All positions are measured inward from the air face of a vacuum feedthrough's flange.

- Job: fixed inside a bellows, in room air, it backs the folds against buckling, holds the shaft's guide bush, stops the shaft at both ends and keeps it from turning.
- Flange: 26 H7 bore from 5 to 25 mm, with a ledge at 5.
- Bellows: stainless steel folds, 26 mm bore, from 25.5 mm to between 46.5 and 76.5 mm.
- Bush: from 8 to 52 mm, 18.98 mm outside, M20 x 1 thread on its first 10 mm, cut 0.12 mm under on the pitch diameter; it seats on a face at 52 and is changed from the air side.
- Shaft: stainless steel, 15.97 mm, with two flats 11.92 mm apart from 46 to 88 mm at rest. It moves 24 mm out and 6 mm in.
- End cap on the shaft: 27 mm pocket, floor at 88 mm at rest.
- Loads: 651 N inward, 415 N outward, 20 Nm. No lubricant.
- 300 a year.

Stainless folds and a stainless shaft rub here dry, so I choose phosphor bronze, turned and bored, with the slot milled afterwards.

The stops fix the nose. The shaft's shoulders arrive at 52 mm and the pocket floor at 64, so the nose fills those 12 mm and the tube is 59 mm long. Its slot is 12 by 17 mm: the flats have 0.04 mm a side and the round sides pass freely.

The body is 25 mm outside, 0.5 mm inside the folds, and the last 4 mm tapers to 23 so that they ride up it. The foot is 26.05 mm over 20 mm, a press fit with a 1 mm lead-in.

Pressing squeezes the bore, so the bush's 19 mm seat starts 7 mm beyond the foot, where it keeps its size. Between thread and seat the bore is 19.1 mm, which lets the bush through. The thread is cut in this same 19.1 mm bore: the usual 19 mm tapping hole would close by 0.04 to 18.96 mm in the press fit and catch the 18.98 mm bush. The thread's pitch diameter closes as much, from 19.35 to 19.31 mm; the bush's, 0.12 under at 19.23, still turns in it. The M20 x 1 thread runs 16 mm in from the foot.

CAD program (FreeCAD, mm):

```python
"""Guide tube. Z runs inward from the foot's end, which sits 5 mm inward of the flange's air face."""

import FreeCAD as App
import Part
from FreeCAD import Vector

EDGE = 0.3  # broken edges
LEAD = 1  # length over which a lead-in opens by EDGE
FLANGE_T = 11
NECK_H = 10.5
COLLAR_H = 4
DISH_DEPTH = 0.5
BELLOWS_ID = 26  # bore of the folds
TUBE_AT = 5
TUBE_D = BELLOWS_ID - 1
TUBE_SEAT_D = 26  # H7, in the flange
FOOT_D = TUBE_SEAT_D + 0.05  # press fit
NOSE_L = 12
NOSE_D, NOSE_TAPER = 23, 4  # the folds ride up this taper
SLOT_W, SLOT_L, SLOT_R = 12, 17, 3
BUSH_AT, BUSH_L = 8, 44
BUSH_SEAT_D, BUSH_SEAT_L = 19, 20  # H7, clear of the press fit
BUSH_M = 20
TUBE_CORE_D, TUBE_THREAD_L = 19.1, 16  # the press fit closes this bore by 0.04
FLANGE_H = FLANGE_T + NECK_H + COLLAR_H
FOOT_L = FLANGE_H - DISH_DEPTH - TUBE_AT
NOSE_AT = BUSH_AT + BUSH_L
TUBE_L = NOSE_AT + NOSE_L - TUBE_AT

outside = [(FOOT_D / 2 - EDGE, 0), (FOOT_D / 2, LEAD), (FOOT_D / 2, FOOT_L), (TUBE_D / 2, FOOT_L),
           (TUBE_D / 2, TUBE_L - NOSE_TAPER), (NOSE_D / 2, TUBE_L), (0, TUBE_L)]
bore = [(0, TUBE_L - NOSE_L), (BUSH_SEAT_D / 2, TUBE_L - NOSE_L),
        (BUSH_SEAT_D / 2, TUBE_L - NOSE_L - BUSH_SEAT_L), (TUBE_CORE_D / 2, TUBE_L - NOSE_L - BUSH_SEAT_L),
        (TUBE_CORE_D / 2, TUBE_THREAD_L), (BUSH_M / 2, TUBE_THREAD_L),
        (BUSH_M / 2, EDGE), (BUSH_M / 2 + EDGE, 0)]
points = [Vector(r, 0, z) for r, z in outside + bore]
profile = Part.Face(Part.makePolygon(points + points[:1]))
tube = profile.revolve(Vector(0, 0, 0), Vector(0, 0, 1), 360)

slot = Part.makeBox(SLOT_W, SLOT_L, NOSE_L, Vector(-SLOT_W / 2, -SLOT_L / 2, TUBE_L - NOSE_L))
slot = slot.makeFillet(SLOT_R, [e for e in slot.Edges if e.BoundBox.ZLength > NOSE_L / 2])

result = tube.cut(slot)
Part.show(result)
```
